- Graduated ring on the hand-fed top slide of a lathe. It shows how far the tool has moved, in steps of 0.05 mm.
- It sits on the feed screw's plain end, 11.97 mm diameter; the screw has 2.5 mm pitch.
- Datum: the face of the fixed bracket, a collar of 72 mm with an index line on top. The handwheel's face, keyed to the screw, is 20.2 mm from it. A nut holds the wheel on, and no shoulder on the screw stops it short of the dial: feeding the slide away from the wheel presses wheel, dial and bracket together with up to 1000 N.
- The dial must turn with the handwheel, yet the operator must be able to set it to zero by hand without a tool.
- Coolant, chips and oily fingers. 300 a year.

One turn moves the slide 2.5 mm, so 0.05 mm steps need 50 divisions. At 72 mm diameter, flush with the bracket's collar, the lines stand 4.5 mm apart and are easy to read. They are engraved 0.15 mm deep from the edge next to the index, 3 mm long, with each fifth 4.8 mm long for counting. The ten long lines all look alike, and without figures there is no zero to set or to come back to. So figures from 0 to 2.25 mm in steps of 0.25, 3 mm high, are engraved on the plain rim beside them, as deep as the lines. They stand upright as seen from the handwheel, and the reading rises as the slide is fed away from it.

The ring is turned from free-cutting steel and chromed against coolant. It is 19.8 mm wide, 0.2 mm less than the length of the handwheel's hub, so it stays free even when the hub is pressed on the bracket.

The bore is 20 mm, a free fit on the handwheel's hub of 19.97 mm. Friction has to carry the dial round, and a 20 x 2 O-ring provides it. It lies in a recess of 23.2 mm, 2.7 mm deep, at the handwheel's end and is squeezed by about 0.4 mm. With no thrust on it, the dial follows the handwheel but yields to two fingers, and there is no clamp screw to lose.

The hub is needed because a dial on the bare screw can lose its reading under feed. The thrust of up to 1000 N then goes from the handwheel through the dial into the bracket. At a friction of 0.15 and a mean radius of 24 mm, each face grips with 0.15 x 1000 x 24 = 3600 N mm, or 3.6 N m: the wheel drags the dial round, the fixed bracket holds it back, and the O-ring is far too weak to decide. The handwheel's designer is therefore asked for a hub of 19.97 mm diameter, 20 mm long, that passes through the dial and takes the thrust on the bracket. Until that is agreed the dial is not made: on the bare screw it would hang (20 - 11.97) / 2 = 4 mm low, and its O-ring would grip nothing. The wheel's keyway has to run on through this hub, so that it passes the key, and leaves a wall of about 2 mm. A chamfer of 0.5 mm at the hub's end lets it enter the O-ring. The screw keeps its end play of 20.2 - 20 = 0.2 mm.

CAD program (build123d, mm):

```python
"""Compound dial. z = 0 is its edge by the bracket, 0.2 mm from the bracket's face; z runs toward the handwheel."""

import math
from build123d import *

RIGHT = (1, 0, 0)
REAR = (0, 1, 0)
UP = (0, 0, 1)
ADD, CUT = Mode.ADD, Mode.SUBTRACT


def polar(radius, angle, centre=(0, 0)):
    return centre[0] + radius * math.cos(math.radians(angle)), centre[1] + radius * math.sin(math.radians(angle))


def size(span):
    return span[1] - span[0]


TICK_D, TICK_DEEP, TICK_LONG = 1, 0.15, (3, 4.8)  # the engraving cutter; plain and fifth ticks
FIGURE_H, FIGURE_LINE, FIGURE_STEP, FIGURE_Z = 3, 0.5, 2.4, 7.3  # height, width of line, from character to character, middle
FIGURES = {"0": [(0, 0), (0, 2), (1, 2), (1, 0), (0, 0)], "1": [(0.5, 0), (0.5, 2)], "2": [(0, 2), (1, 2), (1, 1), (0, 1), (0, 0), (1, 0)],
           "5": [(1, 2), (0, 2), (0, 1), (1, 1), (1, 0), (0, 0)], "7": [(0, 2), (1, 2), (1, 0)], ".": [(0.5, 0), (0.5, 0)]}  # the cutter's way, in half heights


def plane(axis, at):
    return {"x": Plane.YZ.offset(at), "y": Plane.XZ.offset(-at), "z": Plane.XY.offset(at)}[axis]


def outline(points):
    """A polygon; a third number rounds that corner."""
    with BuildSketch() as sketch:
        Polygon(*[p[:2] for p in points], align=None)
        for u, v, radius in (p for p in points if len(p) == 3):
            fillet(sketch.vertices().sort_by_distance((u, v, 0))[0], radius)
    return sketch.sketch


def push(sketch, axis, span, mode=ADD):
    extrude(plane(axis, min(span)) * sketch, amount=abs(size(span)), dir={"x": RIGHT, "y": REAR, "z": UP}[axis], mode=mode)


def boss(axis, span, spots, d, mode=ADD):
    with BuildSketch() as sketch:
        with Locations(*spots):
            Circle(d / 2)
    push(sketch.sketch, axis, span, mode)


def drill(axis, span, spots, d):
    boss(axis, span, spots, d, CUT)


def turned(points, mode=ADD):
    revolve(Plane.XZ * outline(points), Axis.Z, mode=mode)


def stepped(start, *steps, bore=0, edge=0.5):
    """A shaft or hub along z: each step is (diameter, where it ends); both ends are chamfered."""
    points, z = [], start
    for d, end in steps:
        points += [(d / 2, z), (d / 2, end)]
        z = end
    (first, _), (last, _) = points[0], points[-1]
    turned([(bore / 2, start), (first - edge, start), (first, start + edge), *points[1:-1], (last, z - edge), (last - edge, z), (bore / 2, z)])


def tick_spots(d, angles):
    return [polar(d / 2 + TICK_D / 2 - TICK_DEEP, angle) for angle in angles]


def ticks(d, angles):
    """Engraved graduations round a dial from its edge at z = 0; each fifth is longer."""
    for every, length in zip((1, 5), TICK_LONG):
        drill("z", (0, length), tick_spots(d, angles[::every]), TICK_D)


def divided(count):
    return [360 * k / count for k in range(count)]


def figures(d, texts):
    """Engraves a figure beside each long tick, upright as seen from the handwheel."""
    long = (FIGURE_H - FIGURE_LINE) / 2
    for middle, text in zip(divided(len(texts)), texts):
        for n, character in enumerate(text):
            angle = middle - math.degrees((n - (len(text) - 1) / 2) * FIGURE_STEP / (d / 2))
            way = FIGURES[character]
            with BuildSketch() as sketch:
                for a, b in zip(way, way[1:]):
                    with Locations(((a[0] + b[0] - 1) * long / 2, (a[1] + b[1] - 2) * long / 2)):
                        Rectangle(abs(a[0] - b[0]) * long + FIGURE_LINE, abs(a[1] - b[1]) * long + FIGURE_LINE)
            outward = (*polar(1, angle), 0)
            floor = Plane((*polar(d / 2 - TICK_DEEP, angle), FIGURE_Z), x_dir=(*polar(1, angle - 90), 0), z_dir=outward)
            extrude(floor * sketch.sketch, amount=1, dir=outward, mode=CUT)


AXIS = [(0, 0)]


def dial(d, wide, bore, count):
    with BuildPart() as ring:
        stepped(0, (d, wide), bore=bore)
        ticks(d, divided(count))
    return ring.part


with BuildPart() as ring:
    add(dial(72, 19.8, 20, 50))  # runs on the handwheel's hub, 19.97 x 20, which takes the thrust
    drill("z", (19.8 - 2.7, 19.8), AXIS, 23.2)  # for an O-ring 20 x 2
    figures(72, [f"{k % 10 / 4:g}" for k in range(1, 11)])  # 0.25 to 2.25, then 0: no character crosses the rim's seam at angle 0

result = ring.part
```
